One of four uprights of a frame inside a robot's cabinet. The frame carries an electronics box of about 7 kg, steadies a camera mast and holds the cabinet's walls.

- Datum: the top of the steel sole plate that it is welded to; the sole has an 8 mm drain hole on the upright's axis.
- Cross rails 25 square are welded to it with their middles at 633, and at 321 on two of the four. Nothing should stand above the upper rails.
- The cabinet wall's inner face is 15.5 from the upright's axis. The wall is held at heights 49 and 579 by rubber nuts: body 9.7 across and 14 long, head 3 thick.
- Load: the mast pushes the frame with about 100 N at the top when the robot brakes, parallel to that wall.
- Damp air with ammonia.
- 600 a year.

A 25 × 25 × 1.5 tube suits this post: it matches the cross rails for welding, and its outer face ends up 3 from the wall, exactly the head of the rubber nut.

Its length is 645.5, flush with the top of the upper rails. If the four posts share the push equally, each sees 25 × 646 = 16 N m at its foot. With its rounded corners the tube has a section modulus of about 970 mm³, so the stress is about 17 MPa. Stiffness and weldability set the wall, not strength.

Two 9.7 holes in the outer wall take the nuts. They lie near the neutral axis for the braking load, so they cost little strength. The open lower end meets the sole's hole, which drains the tube until the deck closes it.

304 needs no coating after welding, which matters inside a tube in ammonia. Sawing and drilling are all the work before the frame is welded.

The part in CadQuery (millimetres):

```python
"""Post. Its origin lies on its axis at half its length, 322.75 above the top of the sole; +Z is up and +X faces the cabinet wall.

DECK_Z, RUNG_Z and POST_SCREW_Z are heights above the ground; the top of the sole lies at 251.
"""

import cadquery as cq

WELL_HOLE = 9.7
DECK_Z = 245
TUBE, TUBE_WALL, TUBE_R, SOLE_T = 25, 1.5, 3, 6
RUNG_Z = (572, 884)
POST_L, POST_SCREW_Z = RUNG_Z[1] + TUBE / 2 - DECK_Z - SOLE_T, (300, 830)

POST_NUTS = [(0, z - DECK_Z - SOLE_T - POST_L / 2) for z in POST_SCREW_Z]


def square_tube(length):
    bore = TUBE - 2 * TUBE_WALL
    inside = cq.Workplane("XY").box(bore, bore, length).edges("|Z").fillet(TUBE_R - TUBE_WALL)
    return cq.Workplane("XY").box(TUBE, TUBE, length).edges("|Z").fillet(TUBE_R).cut(inside)


holes = (
    cq.Workplane("YZ", origin=(TUBE / 2, 0, 0))
    .pushPoints(POST_NUTS)
    .circle(WELL_HOLE / 2)
    .extrude(-TUBE_WALL)
)

post = square_tube(POST_L).cut(holes)

result = post
```
